Two batteries stand side by side on the sheet-steel floor of a lifter's cabinet. Something must keep them from sliding forward against the door.

- Batteries: 3.5 kg each; together 196 mm wide and centred. Their fronts are in one line.
- Ahead of them the floor is flat for 14.5 mm, then bends up into a front lip, whose edge stands 13.5 mm above it.
- The batteries are lifted over that lip for service, and the stop must not make them rise further.
- Load: both batteries' weight, 69 N, when the lifter lies on its front in a van.
- The floor is 1.5 mm mild steel, painted after assembly.
- 300 a year.

An angle folded from 1.5 mm DC01 is enough, and it welds to a floor of the same steel and gauge. It then takes the same paint.

It is 160 mm long, so each battery bears on 80 mm of it. The upright leg is 13 mm high, 0.5 mm below the cabinet's front lip, so a battery that clears the lip also clears the stop. The foot points forward, away from the batteries, and is 13 mm deep. That ends it 1.5 mm before the floor's bend, where it still lies flat for welding.

With 69 N at the top of the leg, about 10 mm above the bend, the stress is 690 / 60 = 12 MPa. A thinner sheet would carry that too, but would be harder to weld to the floor.

The part in OpenSCAD (millimetres):

```openscad
// Battery stop.

$fn = 96;

SHEET = 1.5;
BEND_R = 1.5;
BATTERY_STOP = [160, 13, 13];

eps = 0.01;

length = BATTERY_STOP[0];
foot = BATTERY_STOP[1];
height = BATTERY_STOP[2];

// A rectangle from [low, low] to [x, y], its lower left corner rounded by r.
module rounded_corner(low, x, y, r) {
    hull() {
        translate([low + r, low + r]) circle(r);
        polygon([[x, low], [x, y], [low, y]]);
    }
}

// The section of a folded sheet, with its bend at the origin.
module folded(foot, height, thickness = SHEET) {
    difference() {
        rounded_corner(0, foot, height, BEND_R + thickness);
        rounded_corner(thickness, foot + eps, height + eps, BEND_R);
    }
}

rotate([90, 0, 90])
    linear_extrude(height = length, center = true)
        folded(foot, height);
```
